At the exit of a palletizer a light curtain watches the opening above the conveyor. Beside the conveyor, below the curtain's reach, a lane stays open through which someone could crawl in. Close it.

The curtain's post, a 100 x 80 box section, stands next to the conveyor. The distance from its face to the outside of the conveyor's side rail is 215 mm. Along that rail, bolt heads stand out 6.4 mm. The rail's top is 610 mm above the floor, and the neighbouring guards end 185 mm above it. The curtain's housing is fixed to the same face of the post and starts at 615 mm; its cable drops down the middle of that face.

Post and conveyor are anchored separately and set on site. Reckon with a knee pushing at 300 N. One per machine, 20 a year.

Post and conveyor are set separately, so the barrier may hang on only one of them. I weld it to the post by one upright edge, beside the curtain's cable, and leave it free at the conveyor.

It is a flat rectangle, 185 mm wide. That leaves 30 mm to the rail: enough for the bolt heads and for setting on site, and far too little for a person. It starts at 185 mm above the floor, level with the other guards, and ends at 600, so the curtain's housing stays clear.

Held along one edge, it bends like a shelf. A knee at the free edge gives 300 N x 185 mm = 56 Nm. Spread over the 415 mm height, 3 mm S235 sees 87 MPa and springs back from about 3 mm. At a free corner only about 185 mm of that height helps: some 195 MPa and 7 mm. That is still under the yield of 235 MPa, so no fold or rib is needed. It is laser-cut and painted together with the post.

The model, in CadQuery:

```python
"""Lane plate."""

import cadquery as cq

T3 = 3.04
GUARD_BOTTOM = 185
EXIT_GUARD_Y = (-820, 695)
CURTAIN_INSET = 15
CURTAIN_Y = (EXIT_GUARD_Y[0] - CURTAIN_INSET, EXIT_GUARD_Y[1] + CURTAIN_INSET)
CONVEYOR_Y = 580
ROLLER_TOP = 600
ROLLER_D = 80
ROLLER_Z = ROLLER_TOP - ROLLER_D / 2
RAIL_TOP = ROLLER_Z + 50


def make_lane_plate():
    """Closes the lane between the curtain's post and the conveyor. Y runs from the post's middle, so its face lies at 40; Z runs from the floor"""
    y = (40, -CURTAIN_Y[0] - CONVEYOR_Y - 30)
    z = (GUARD_BOTTOM, RAIL_TOP - 10)
    return cq.Workplane("XY", origin=(0, y[0], z[0])).box(T3, y[1] - y[0], z[1] - z[0], centered=False)


result = make_lane_plate()
```
